We need a screw that stops an adjusting ring inside a safety valve from turning, and that closes the hole through which the ring is adjusted. Distances are from the valve's vertical axis, along the screw.

- Body: flat boss, 15 mm in diameter, with its face at 27.5 mm. An M8 × 1 thread runs in from there to 19 mm.
- Seal: a copper washer, 8.2 mm bore, 11.9 mm outside and 1 mm thick, lies on the boss and must stay centred.
- Ring: 20 vee notches of 60°, roots at 11 mm, tooth tips at 13.5 mm. The screw may find the ring between two notches. When tight, it must not press on the ring.

The bowl behind it sees steam at up to 5 bar. An inspector must be able to seal the screw with wire to a 2 mm hole in the body nearby. Yearly need: 2,000.

The screw has to come tight on its washer, not on the ring. With the washer fitted, its head sits 28.5 mm from the axis. The shank is 17 mm long, so the tip ends at 11.5 mm, 0.5 mm short of the notch root.

The tip is a 60° cone, the same angle as the notches. If it meets a tooth's flank on the way in, it pushes the ring round into the nearest notch.

Under the head, a pilot of 8 mm diameter and 0.8 mm length centres the washer. A 1.5 mm relief follows, then the M8 × 1 thread.

I turn it from 11 mm hexagon brass bar, so the spanner flats need no milling. The head is 7 mm high, which leaves room for a 2 mm cross hole for the sealing wire, 4.5 mm up. Tumbling takes off the burrs.

The model, in FreeCAD:

```python
"""Lock screw. Z runs outward along the screw, from 0 under its head, which sits 28.5 mm from the valve's axis."""

import math
import FreeCAD as App
import Part
from FreeCAD import Vector

LOCK_THREAD = (8, 1)
BOSS_X = 27.5
WIRE_D = 2
NOTCH_ANGLE = 60
NOTCH_ROOT_D = 22
LOCK_AF, LOCK_HEAD_H, LOCK_WIRE_Z = 11, 7, 4.5
LOCK_THREAD_L, LOCK_PILOT_L, LOCK_RELIEF, LOCK_TIP_D, LOCK_TIP_GAP = 10, 0.8, 1.5, 0.2, 0.5
WASHER_T = 1


def root(thread):
    """The diameter of a male thread's relief, and of the chamfer that starts it."""
    return round(thread[0] - 1.35 * thread[1], 1)


FLANK = math.radians(NOTCH_ANGLE / 2)
LOCK_X = BOSS_X + WASHER_T
LOCK_L = LOCK_X - NOTCH_ROOT_D / 2 - LOCK_TIP_GAP  # the tip keys the ring without pressing on it
LOCK_CONE_L = (root(LOCK_THREAD) - LOCK_TIP_D) / 2 / math.tan(FLANK)
LOCK_RELIEF_Z = -LOCK_PILOT_L - LOCK_RELIEF
LOCK_CORNERS = LOCK_AF / math.cos(math.pi / 6)
LOCK_SHANK = [  # the pilot under the head centres the sealing washer
    (LOCK_TIP_D, -LOCK_L), (root(LOCK_THREAD), LOCK_CONE_L - LOCK_L), (root(LOCK_THREAD), -LOCK_THREAD_L - 0.5), (LOCK_THREAD[0], 0.2 - LOCK_THREAD_L),
    (LOCK_THREAD[0], LOCK_RELIEF_Z), (root(LOCK_THREAD), LOCK_RELIEF_Z), (root(LOCK_THREAD), -LOCK_PILOT_L), (LOCK_THREAD[0], -LOCK_PILOT_L),
    (LOCK_THREAD[0], 0), (LOCK_CORNERS + 0.2, 0)]
LOCK_HEAD = [(LOCK_CORNERS + 0.2, LOCK_HEAD_H - 0.7), (LOCK_AF - 0.5, LOCK_HEAD_H)]

# Half the section, closed along the axis
section = [(0, -LOCK_L)] + [(d / 2, z) for d, z in LOCK_SHANK + LOCK_HEAD] + [(0, LOCK_HEAD_H)]
profile = Part.makePolygon([Vector(x, 0, z) for x, z in section + section[:1]])

# What lies outside the spanner flats
corners = [
    Vector(LOCK_CORNERS / 2 * math.cos(i * math.pi / 3), LOCK_CORNERS / 2 * math.sin(i * math.pi / 3), 0)
    for i in range(6)
]
hexagon = Part.Face(Part.makePolygon(corners + corners[:1])).extrude(Vector(0, 0, LOCK_HEAD_H))
flats = Part.makeCylinder(LOCK_AF, LOCK_HEAD_H).cut(hexagon)

wire_hole = Part.makeCylinder(WIRE_D / 2, 2 * LOCK_AF, Vector(0, -LOCK_AF, LOCK_WIRE_Z), Vector(0, 1, 0))

screw = (
    Part.Face(profile)
    .revolve(Vector(0, 0, 0), Vector(0, 0, 1), 360)
    .cut(flats)
    .cut(wire_hole)
)

result = screw
Part.show(result)
```
